A finger on top of a small quadcopter has to reach a switch on the circuit board inside, and this part carries the push. Heights are from the top of the switch's 3.5 mm plunger, on the same axis: a fixed light ring has its underside at 5.5 mm and its top at 9.2 mm, with a bore of 7.6 mm below and 7.5 mm above. The switch needs 1.6 N and moves 0.25 mm; the part must not fall out when the aircraft is upside down, nor hold the switch pressed when the shells are at their tolerances. It is used outdoors, 50,000 a year.

The ring can hold the button captive, so no fastener is needed: a 9.8 mm flange sits under the 7.6 mm bore. At rest the stem stands on the plunger with 0.35 mm free above the flange, which absorbs tolerance before the switch could be preloaded.

The cap is 7.3 mm across, about 0.15 mm clear all round, and its top lies 0.1 mm below the ring's, so that a bag does not press it. It is moulded in ABS. A solid cap would sink as it cools, so a 5.3 mm recess leaves a 1.2 mm roof and walls of about 1 mm. A central stem runs down through the recess to the plunger and ends 5.15 mm below the flange's upper face. A solid round stem of 2.4 mm would be twice as thick as the roof and leave a shallow sink mark in the middle of the top. So the stem is a cross of two ribs, 2.4 mm wide and 0.7 mm thick at the root, which is about 60% of the roof. All sides have 0.6° of draft, and the top edge is rounded by 0.5 mm for the finger.

The part in FreeCAD (millimetres):

```python
"""Power button. Origin on the flange's upper face."""

import math
import FreeCAD as App
import Part
from FreeCAD import Vector

WALL = 1.2  # the cap's roof
PIN_DRAFT = 0.6  # bosses, ribs and bores
BUTTON_D = 7.3
RING_SEAT_Z = 53
RING_TOP_Z = 55.6
MAIN_T = 1.0
MAIN_Z = 40.4
SWITCH_H = 5
KEY_PLAY = 0.35
STEM_W, STEM_T = 2.4, 0.7  # the stem's ribs at the root, thin enough not to sink the roof


def tan(angle):
    return math.tan(math.radians(angle))


def peg(at, d, z0, z1, draft=PIN_DRAFT):
    """A round boss or bore at (x, y): d across at z0, narrowing toward z1."""
    height = abs(z1 - z0)
    return Part.makeCone(d / 2, d / 2 - height * tan(draft), height,
                         Vector(*at, z0), Vector(0, 0, math.copysign(1, z1 - z0)))


def rectangle(length, width, z):
    """A rectangular wire centred on the z axis."""
    x, y = length / 2, width / 2
    return Part.makePolygon([Vector(-x, -y, z), Vector(x, -y, z), Vector(x, y, z),
                             Vector(-x, y, z), Vector(-x, -y, z)])


top, stem = RING_TOP_Z - RING_SEAT_Z + 1 + KEY_PLAY, RING_SEAT_Z - 1.1 - KEY_PLAY - (MAIN_Z + MAIN_T + SWITCH_H)

button = peg((0, 0), BUTTON_D, 0, top)
button = button.makeFillet(0.5, [e for e in button.Edges if e.BoundBox.ZMin > top - 0.01])
button = button.fuse(peg((0, 0), BUTTON_D + 2.5, 0, -1)).removeSplitter()
button = button.cut(peg((0, 0), BUTTON_D - 2, -1, top - WALL))

shrink = 2 * (top - WALL + stem) * tan(PIN_DRAFT)
for length, width in ((STEM_W, STEM_T), (STEM_T, STEM_W)):  # the stem, a cross of two ribs
    rib = Part.makeLoft([rectangle(length, width, top - WALL),
                         rectangle(length - shrink, width - shrink, -stem)], True, True)
    button = button.fuse(rib).removeSplitter()

result = button
Part.show(result)
```
